Over the plate in our reader sits a beam splitter that users change by hand. Design the block that holds it. Origin: the optical centre, seen from the front.

The block slides into a bay 40.3 wide, 32.05 high and 31.4 deep. The origin is at mid-width, 15.875 above the floor and 15.875 before the back wall.

Inside goes a 20 mm glass cube, centred on the origin. Light of 230 to 1000 nm enters from the left through an 18 x 3 mm window and turns down to the well. Light from the well leaves at the top through a second such window. What passes straight on goes right, to a diode that needs a 10 mm opening.

The back wall has a flush 6 x 3 mm magnet in its middle, and a 4 mm pin, 8 mm proud, 15 right and 11 up. A block put in upside down must not go home. In front come a 1.5 mm cover and a knob with a 6 mm long M4 stud. Pull is 5 N. 400 a year.

The block must put the glass on the optical centre every time it is pushed in. It is milled from 6061-T6, 40 x 31.75 x 31.75 mm, which leaves 0.3 mm of play in width and height. Its depth is 0.4 mm more than the bay's, so it seats on the back wall before the cover can touch.

The glass goes in from below, into a 20.2 mm square pocket 25.9 mm deep, whose floor sets the height. The pocket's corners are drilled out at 5 mm, since a cutter leaves them round and the glass is sharp.

The windows lie flush in seats 3 mm deep, so nothing catches on the way in. The back edges have 1 mm chamfers to find the bay.

A 5 mm hole, 8.5 mm deep, takes the pin. Upside down, the pin meets solid metal and the block stands 8 mm out. A second magnet sits in the back face, and the knob screws into the 5.8 mm front wall. Black anodising dulls the inside against stray light, though less so beyond some 700 nm, where most black dyes reflect.

Without its round holes, the block lets no light in from the left or out at the top, and the pin holds it 8 mm out even the right way up. So the list HOLES cuts these: in the middle of the left side and of the top, a window seat of 18.26 mm, 3 deep, and a 16 mm bore from there into the pocket; in the middle of the right side, a 10 mm bore into the pocket; in the back, the pin's hole, 15 right and 11 up, and a 6.1 mm seat, 3 deep, in the middle for the magnet; and an M4 thread through the middle of the front wall.

The model, in build123d:

```python
"""Reader cube, drawn upside down: the origin is the middle of its top face, 15.875 above the optical centre; x points to the back wall, y to the right, z down."""

from build123d import *

BAR_W = 31.75
CUBE = BAR_W
CUBE_L = 40
PRISM = 20
PRISM_POCKET = (PRISM + 0.2, PRISM + 0.2, 5)
BAY_LEAD_IN = 1
LOW = (Align.CENTER, Align.CENTER, Align.MIN)
CUT = Mode.SUBTRACT
# Each starts on a face and runs inward; the bores for light end in the pocket
HOLES = {"Reader cube": [
    {"at": [0, -CUBE_L / 2, CUBE / 2], "along": [0, 1, 0], "d": 16, "depth": 11},  # light in, from the left
    {"at": [0, -CUBE_L / 2, CUBE / 2], "along": [0, 1, 0], "d": 18.256, "depth": 3},  # seat of its window
    {"at": [0, 0, 0], "along": [0, 0, 1], "d": 16, "depth": 7},  # light out, at the top
    {"at": [0, 0, 0], "along": [0, 0, 1], "d": 18.256, "depth": 3},  # seat of its window
    {"at": [0, CUBE_L / 2, CUBE / 2], "along": [0, -1, 0], "d": 10, "depth": 11},  # to the diode
    {"at": [CUBE / 2, 15, CUBE / 2 - 11], "along": [-1, 0, 0], "d": 5, "depth": 8.5},  # the bay's pin
    {"at": [CUBE / 2, 0, CUBE / 2], "along": [-1, 0, 0], "d": 6.1, "depth": 3},  # magnet
    {"at": [-CUBE / 2, 0, CUBE / 2], "along": [1, 0, 0], "d": 3.3, "depth": 9.1, "tap": 4, "tap_depth": 7},  # knob, M4 through the front wall
]}


def cut_holes(piece):
    """Cuts the noted holes into the part that is being built."""
    drills = []
    for h in HOLES[piece]:
        plane = Plane(h["at"], z_dir=h["along"])
        drills.append(Solid.make_cylinder(h.get("ream", h["d"]) / 2, h["depth"], plane))
        if "tap" in h:
            drills.append(Solid.make_cylinder(h["tap"] / 2, h["tap_depth"], plane))
    add(drills, mode=CUT)


def square_pocket(width, height, relief):
    """A pocket whose corners are drilled out, so that it takes a sharp-edged block."""
    with BuildSketch() as sketch:
        Rectangle(width, height)
        with Locations(*relief_centres(width, height, relief)):
            Circle(relief / 2)
    return sketch.sketch


def relief_centres(width, height, relief):
    return [(x * (width / 2 - 0.32 * relief), y * (height / 2 - 0.32 * relief)) for x, y in ((-1, -1), (1, -1), (1, 1), (-1, 1))]


piece = "Reader cube"
lead_in = BAY_LEAD_IN

with BuildPart() as part:
    Box(CUBE, CUBE_L, CUBE, align=LOW)
    if lead_in:
        chamfer(part.faces().sort_by(Axis.X)[-1].edges(), lead_in)
    with BuildSketch(Plane.XY.offset(CUBE)):
        add(square_pocket(*PRISM_POCKET))
    extrude(amount=-(CUBE + PRISM) / 2, mode=CUT)
    cut_holes(piece)

result = part.part
```
